- Closes the lower right side of a carriage cover, where a drag chain goes in.
- Datum: the front edge and top face of the carriage plate, which is 263 mm deep and 12 mm thick.
- Above: the cover's side, of 1.5 mm sheet, ends 110 mm over the plate. The skirt is welded on flush with it.
- The plate's edge has M4 threads 55, 123 and 251 mm from the front, 6 mm below the top face.
- The chain's centre is 187 mm from the front. The chain is 94 mm wide and reaches 73 mm up. Its bracket is 96 mm wide and starts at the plate's underside.
- At the end of travel a 20 mm rubber buffer strikes 71 mm from the front, 5.5 mm below the top face, with up to 780 N.
- The cover must lift off upwards with the chain in place.
- 120 a year.

Because the cover lifts off over a fitted chain, the opening can't be a closed hole. The skirt is a flat arch, open at the bottom.

It is laser-cut from 1.5 mm DC01, the cover's own thickness, so the two can be butt-welded flush along the top edge. The blank is 261.5 mm long and 121 mm high, and ends 1 mm above the plate's underside.

The mouth is 100 mm wide, 2 mm clear of the bracket on each side. It rises to 83.5 mm over the plate, about 10 mm above the chain, with 6 mm corners. A band of 26.5 mm is left over it.

Three 4.5 mm holes meet the plate's threads. Between the first two the metal is plain, and there the buffer strikes. The plate's edge backs the sheet there, except behind the buffer's top 4.5 mm, so the sheet is mostly squeezed and hardly bends. The nearest screw head clears the buffer by about 2 mm.

The part in FreeCAD (millimetres):

```python
"""Carriage skirt. x runs back from a line 65 mm behind the carriage plate's front edge, y up from its top face, z outward from its side edge."""

import FreeCAD as App
import Part
from FreeCAD import Vector

MOUNT_T = 12
BEAM_H = 150
BEAM_Z = 850
BEAM_TOP = BEAM_Z + BEAM_H
RAIL_15 = dict(w=15, h=15, waist=11, hole=4.5, head=7.5, sink=5.3, top=28, gap=4.3, wide=34, long=61.4, steel=39.4, bx=26, by=26, thread=4, deep=5)
COVER_T = 1.5
PAD_T = 12
LAND_DEPTH = 0.5
PAD_TOP = BEAM_TOP + PAD_T
LAND_Z = PAD_TOP - LAND_DEPTH
X_PINION_Y = 492
CARRIAGE_Z = LAND_Z + RAIL_15["top"] + MOUNT_T  # top face of the carriage plate
CARRIAGE_FRONT = 427
CARRIAGE_BACK = 690
CARRIAGE_COVER_SCREW_YS = (482, 550, 678)
CHAIN_R = 100
X_CHAIN_Y = 614
X_TRAY_Z = 883
TRAY_T = 2
X_BRACKET_W = 96
CLEAR = {3: 3.4, 4: 4.5, 5: 5.5, 6: 6.6, 8: 9}

X_BRACKET_RISE = X_TRAY_Z + TRAY_T + 2 * CHAIN_R - CARRIAGE_Z
CARRIAGE_COVER_YS, CARRIAGE_COVER_ZS = (CARRIAGE_FRONT + 0.5 - X_PINION_Y, CARRIAGE_BACK - 1 - X_PINION_Y), (1 - MOUNT_T, 110)  # hem, seam
CARRIAGE_COVER_HOLES = [(y - X_PINION_Y, -MOUNT_T / 2) for y in CARRIAGE_COVER_SCREW_YS]

(front, back), (low, seam), chain, half, mouth = CARRIAGE_COVER_YS, CARRIAGE_COVER_ZS, X_CHAIN_Y - X_PINION_Y, X_BRACKET_W / 2 + 2, X_BRACKET_RISE + 50

# arches over the chain
points = [(front, low), (chain - half, low), (chain - half, mouth), (chain + half, mouth), (chain + half, low), (back, low), (back, seam), (front, seam)]
wire = Part.makePolygon([Vector(x, y, 0) for x, y in points + points[:1]])
skirt = Part.Face(wire).extrude(Vector(0, 0, COVER_T))
corners = [e for e in skirt.Edges if abs(e.CenterOfMass.y - mouth) < 1e-3 and abs(e.CenterOfMass.z - COVER_T / 2) < 1e-3]
skirt = skirt.makeFillet(6, corners)

for x, y in CARRIAGE_COVER_HOLES:
    skirt = skirt.cut(Part.makeCylinder(CLEAR[4] / 2, COVER_T + 2, Vector(x, y, -1)))

result = skirt
Part.show(result)
```
